Behind each small access opening in the wings and tail, something has to hold the cover flush with the skin. Please design that piece.

The skin is 1.2 mm plastic sheet, with an opening of 64.8 × 22.8 mm. It is flat at six of the openings; at the other two, about 30 mm behind the leading edge of each outer wing, it bulges outward across the opening's short side, to a radius of about 160 mm. The cover is a 64 × 22 mm plate, also 1.2 mm thick. It comes with two 2.2 × 6.5 mm thread-forming screws on its long centre line, 24 mm either side of the middle, which is the datum. A technician must reach wiring through the opening. In the shallowest place there are only about 12 mm between the skins. Air suction on the cover stays near 1 N; rain and −20 to 70 °C are normal. Each aircraft has eight openings, so we need 480 a year.

Load hardly matters here; the piece has to give a ledge for the cover, a bonding face for the skin and some thread for two screws.

It is a ring of 73 × 31 mm, which laps the skin by 4.1 mm all round for glue. The window is 38 × 16 mm. That leaves a 3 mm ledge along the cover's long sides, and solid ends where the screws go. Since cover and skin are equally thick and lie on the same face, the outside is flush wherever the skin is flat. At the two curved openings a flat face would not do: over the ring's 31 mm the skin bows by 15.5² / (2 × 160) = 0.75 mm, so the ring would stand off it and the middle of the cover would sink by at least that much. So only one face of the ring is flat, and the other is rounded across the short side to the 160 mm radius. Six rings are glued in with the flat face to the skin, and the two at the curved openings are turned over. A flat cover would stand proud there by 11² / (2 × 160) = 0.38 mm along its long edges, so I ask the cover's designer to bend two of each aircraft's eight covers to the same radius.

The screws reach 5.3 mm past the cover, so the ring is 6 mm thick along the screws' line, still well inside the 12 mm of depth; the rounding leaves 5.25 mm at its long edges. The pilot holes are 1.8 mm, for the screws to form their own thread.

Sintered PA12 takes such threads well and needs no mould. The rings are small and thin, so many fit into one print run.

The model, in CadQuery:

```python
"""Inspection frame."""

import cadquery as cq

PILOT = {2.2: 1.8, 2.9: 2.4}  # for thread-forming screws in nylon
COVER = (64, 22)
COVER_SCREW_X = 24
RING_T = 6
SKIN_R = 160  # the skin's curve near the outer wings' leading edges


def make_inspection_frame():
    """The face at z = 0 lies on flat skin; turned over, the rounded one lies on curved skin."""
    frame = (
        cq.Workplane("XY")
        .rect(COVER[0] + 9, COVER[1] + 9)
        .extrude(RING_T + 1)  # the rounding trims it to RING_T
        .edges("|Z")
        .fillet(7)
    )
    window = (
        cq.Workplane("XY")
        .rect(2 * COVER_SCREW_X - 10, COVER[1] - 6)
        .extrude(RING_T + 1)
        .edges("|Z")
        .fillet(4)
    )
    screw_holes = (
        cq.Workplane("XY")
        .pushPoints([(COVER_SCREW_X, 0), (-COVER_SCREW_X, 0)])
        .circle(PILOT[2.2] / 2)
        .extrude(RING_T + 1)
    )
    skin = (
        cq.Workplane("YZ", origin=(0, 0, RING_T - SKIN_R))
        .circle(SKIN_R)
        .extrude(COVER[0], both=True)
    )
    return frame.cut(window).cut(screw_holes).intersect(skin)


result = make_inspection_frame()
```
